- Supports the top of a thin plastic hood in front of a waterjet's vertical axis.
- Datum: the centre of the front face of the axis's bearing head. The face is 144 mm wide and 40 mm high, with two M6 threads at x = -40 and +40 mm.
- The hood's side walls are 4 mm thick. Their inner faces stand 182.1 mm to either side, measured 10 mm ahead of the datum, and close in by 2.6 degrees toward the front.
- One M6 screw through each wall, square to it, level with the datum and 10 mm ahead of it at the inner face, must find a thread.
- Load: the hood, about 4 kg, and a person pulling with 200 N at one side.
- Moves with the carriage; damp air.
- 40 a year.

The hood has to be held at both walls, while the bearing head is only 144 mm wide. A straight bar across the head reaches both.

It is 20 mm square aluminium bar, about 364 mm long. Each end is mitred by 2.6 degrees to lie flat against its wall; a square end would touch on one edge and dent the plastic when tightened. The M6 threads in the ends follow the same angle, 14 mm deep, so the screw heads sit flat outside.

Two clearance holes, 80 mm apart, take screws into the head. The weakest section is at such a hole: 200 N x 142 mm / 893 mm³ = 32 MPa, far below the metal's yield of about 275.

Sawing, drilling and tapping are all it needs, which suits 40 a year. Bare aluminium bears the damp.

CAD program (OpenSCAD, mm):

```openscad
// Upper hood bar. The origin is the bar's middle, 10 mm ahead of the datum; y runs forward, z up.

$fn = 96;
eps = 0.01;

PITCH = 1;      // M6
CLEAR = 6.6;    // M6
SKIN_T = 4;
SKIN_DRAFT = 2.6;
HOOD_Y = 560;
HOOD_HALF = 190;
HOOD_BAR = 20;
HOOD_BAR_Y = 645;
CROWN_SCREWS = [-40, 40];

half = HOOD_HALF - (HOOD_BAR_Y - HOOD_Y) * tan(SKIN_DRAFT) - SKIN_T / cos(SKIN_DRAFT);
mitre = HOOD_BAR / 2 * tan(SKIN_DRAFT);

// A hole up along z, open at z = 0.
module hole(d, depth) {
    translate([0, 0, -eps])
        cylinder(d = d, h = depth + eps);
}

// A blind tapped hole, drilled three pitches deeper than its thread.
module tapped(m, depth, pitch) {
    hole(m, depth);
    hole(m - pitch, depth + 3 * pitch);
}

difference() {
    linear_extrude(HOOD_BAR, center = true)
        polygon([
            [-half - mitre, -HOOD_BAR / 2],
            [half + mitre, -HOOD_BAR / 2],
            [half - mitre, HOOD_BAR / 2],
            [-half + mitre, HOOD_BAR / 2]
        ]);

    for (x = CROWN_SCREWS)
        translate([x, 0, 0])
            rotate([90, 0, 0])
                cylinder(d = CLEAR, h = HOOD_BAR + 2 * eps, center = true);

    // Square to the mitred ends
    for (side = [0, 1])
        mirror([side, 0, 0])
            translate([half, 0, 0])
                rotate([0, -90, SKIN_DRAFT])
                    tapped(6, 14, PITCH);
}
```
